The barrel is the body of a servo electric cylinder, 400 a year: it joins a front flange to a bearing block 280 mm behind it, carries 12 kN either way and 21 N m, and keeps out dust and splashes. Each end piece has a 65.96 mm spigot, 5 mm long with an O-ring, and four M8 screws on a 57 mm square that reach up to 20 mm in; the block is 75 mm square, and a piston on split 62.8 mm guide rings, put in from the rear, runs between them. Measured from the front end, a 9.94 mm wide key lies at 7 to 257 mm with its top 32.3 mm above the axis, held from outside by M5 screws at 37, 87, 137, 187 and 237 mm; an M10 x 1 breather sits underneath at 252 mm, and magnetic switches for 4 mm C-slots must drop in anywhere on each side.

The switches, the corner screws and the key all want a constant section, so this is an extrusion in 6063-T6. 400 pieces use 112 m a year, enough to pay for a die. Aluminium also lets the piston's magnet reach the switches.

The outside is 75 mm square, flush with the block. Each side has two slots with 3.1 mm mouths, 14 mm off centre, which leaves the middle free for the key screws and the breather. Behind each slot 3.7 mm of wall stays at the bore and 2.2 mm at the end seats.

The bore is 63 mm, with a 66 mm seat 6 mm deep at each end. All three are bored in one chucking, so the end pieces line up with the piston. Ahead of the rear seat a 3 mm long funnel closes the guide rings as the piston goes in.

The corners are tapped M8, 22 mm deep. The key's bed is 10.2 mm wide and leaves 5.2 mm of wall under the screw heads. The barrel is anodised against splashes, with the fits masked.

CAD program (CadQuery, mm):

```python
"""Barrel."""

import math
import cadquery as cq

STROKE = 200
SPARE = 5
LEAD_IN = 0.5
CLEAR = {3: 3.4, 4: 4.5, 5: 5.5, 6: 6.6, 8: 9}
CORE = {5: 4.2, 6: 5, 8: 6.8, 10: 8.5, 12: 10.2}
SIDE, BARREL_L, BORE = 75, 280, 63
FACE_HALF, SHOULDER_R, VALLEY, VALLEY_R = 23, 3, 31, 0.6
SLOT_AT, SLOT_MOUTH, SLOT_LIP, SLOT_W, SLOT_DEEP, SLOT_R, EDGE_R = 14, 3.1, 1.2, 4.4, 4.8, 1.5, 0.4  # 4 mm C-slots: switches 2.9 wide drop in from outside
TIE, TIE_M, TIE_TAP = 57, 8, 22  # square of the corner threads
BOSS_RIBS = [(75, 7, 2), (45, 6, 0.8), (30, 7.2, 0.8), (15, 6.1, 0.8)]  # angle off the diagonal, distance from the thread, radius
BOSS_CREST = (7.2, 0.8)
SEAT_D, SEAT_DEEP, FUNNEL_L = 66, 6, 3  # the funnel at the rear closes the guide strips as they go in
KEYWAY_W, KEYWAY_TOP = 10.2, 32.3
KEY_M = 5
KEY_SCREW_FIRST = 37
KEY_SCREW_STEP = 50
KEY_SCREW_COUNT = 5
BREATHER_M = 10
FLANGE_T = 25
BUSH_L = 20
BUSH_AT = 1
FRONT_BUFFER_T = 8
PISTON_L = 44
ROD_SEAT_L = 6
NUT_L = 50
NUT_FLANGE_T = 10
BARREL_X = FLANGE_T
WELL_AT = BUSH_AT + BUSH_L
PISTON_X = WELL_AT + FRONT_BUFFER_T + SPARE + STROKE - ROD_SEAT_L
NUT_X = PISTON_X + PISTON_L + NUT_FLANGE_T - NUT_L
NUT_PORT_AT = NUT_L - NUT_FLANGE_T / 2
BREATHER_AT = NUT_X + NUT_PORT_AT - BARREL_X
KEY_SCREWS_AT = [KEY_SCREW_FIRST + k * KEY_SCREW_STEP for k in range(KEY_SCREW_COUNT)]


def polar(r, angle):
    return r * math.cos(math.radians(angle)), r * math.sin(math.radians(angle))


def corners(w, h):
    return [(w / 2, h / 2), (-w / 2, h / 2), (-w / 2, -h / 2), (w / 2, -h / 2)]


def room(*outline):
    """What a boring bar takes out, from the (diameter, z) corners of its wall."""
    points = [(0, outline[0][1]), *[(d / 2, z) for d, z in outline], (0, outline[-1][1])]
    return cq.Workplane("XZ").polyline(points).close().revolve(360, (0, 0), (0, 1))


def disc(d, z0, z1, at=((0, 0),)):
    return cq.Workplane("XY", origin=(0, 0, z0)).pushPoints(at).circle(d / 2).extrude(z1 - z0)


def corner_arcs(points):
    """The first, middle and last point of the arc at each (x, y, radius) corner of a profile."""
    arcs = []
    for before, (x, y, radius), after in zip(points[-1:] + points, points, points[1:] + points[:1]):
        corner = cq.Vector(x, y)
        back, on = (cq.Vector(*before[:2]) - corner).normalized(), (cq.Vector(*after[:2]) - corner).normalized()
        half = back.getAngle(on) / 2
        leg, sag = radius / math.tan(half), radius / math.sin(half) - radius
        arcs.append((corner + back * leg, corner + (back + on).normalized() * sag, corner + on * leg))
    return arcs


def rounded_outline(points):
    """The closed profile, from its (x, y, radius) corners."""
    (start, middle, end), *others = corner_arcs(points)
    profile = cq.Workplane("XY").moveTo(start.x, start.y).threePointArc(middle, end)
    for start, middle, end in others:
        profile = profile.lineTo(start.x, start.y).threePointArc(middle, end)
    return profile.close()


TIES = corners(TIE, TIE)


def barrel_outline():
    """The extrusion's corners with their radii: on each side two switch slots, at each corner a ribbed boss."""
    top, lip, floor = SIDE / 2, SIDE / 2 - SLOT_LIP, SIDE / 2 - SLOT_DEEP
    slot_side = [(SLOT_MOUTH / 2, top, EDGE_R), (SLOT_MOUTH / 2, lip, EDGE_R), (SLOT_W / 2, lip - (SLOT_W - SLOT_MOUTH) / 2, EDGE_R), (SLOT_W / 2, floor, SLOT_R)]
    eighth = [(SLOT_AT - x, y, r) for x, y, r in slot_side] + [(SLOT_AT + x, y, r) for x, y, r in slot_side[::-1]]
    eighth += [(FACE_HALF, top, SHOULDER_R), (FACE_HALF, VALLEY, VALLEY_R)]
    eighth += [(*(TIE / 2 + v for v in polar(out, 45 + angle)), r) for angle, out, r in BOSS_RIBS]
    crest = (*(TIE / 2 + v for v in polar(BOSS_CREST[0], 45)), BOSS_CREST[1])
    quarter = eighth + [crest] + [(y, x, r) for x, y, r in eighth[::-1]]
    return [(c * x + s * y, c * y - s * x, r) for c, s in ((1, 0), (0, 1), (-1, 0), (0, -1)) for x, y, r in quarter][::-1]


BARREL_SEAT = [(SEAT_D + 2 * LEAD_IN, 0), (SEAT_D, LEAD_IN), (SEAT_D, SEAT_DEEP), (BORE + 2 * LEAD_IN, SEAT_DEEP), (BORE - 2 * LEAD_IN, SEAT_DEEP + 2 * LEAD_IN)]
BARREL_FUNNEL = [(d, BARREL_L - z) for d, z in [*BARREL_SEAT[:3], (BORE, SEAT_DEEP + FUNNEL_L)]]

key_screws = cq.Workplane("XZ", origin=(0, SIDE / 2, 0)).pushPoints([(0, z) for z in KEY_SCREWS_AT]).circle(CLEAR[KEY_M] / 2).extrude(SIDE / 4)
breather = cq.Workplane("XZ", origin=(0, 0, BREATHER_AT)).circle(BREATHER_M / 2).extrude(SIDE)

barrel = (
    rounded_outline(barrel_outline())
    .extrude(BARREL_L)
    .cut(disc(BORE, 0, BARREL_L))
    .cut(cq.Workplane("XY").box(KEYWAY_W, KEYWAY_TOP, BARREL_L, centered=(True, False, False)))  # the guide key's bed
    .cut(room(*BARREL_SEAT))
    .cut(room(*BARREL_FUNNEL))
    .cut(disc(CORE[TIE_M], 0, BARREL_L, TIES))
    .cut(disc(TIE_M, 0, TIE_TAP, TIES))
    .cut(disc(TIE_M, BARREL_L - TIE_TAP, BARREL_L, TIES))
    .cut(key_screws)
    .cut(breather)
)

result = barrel
```
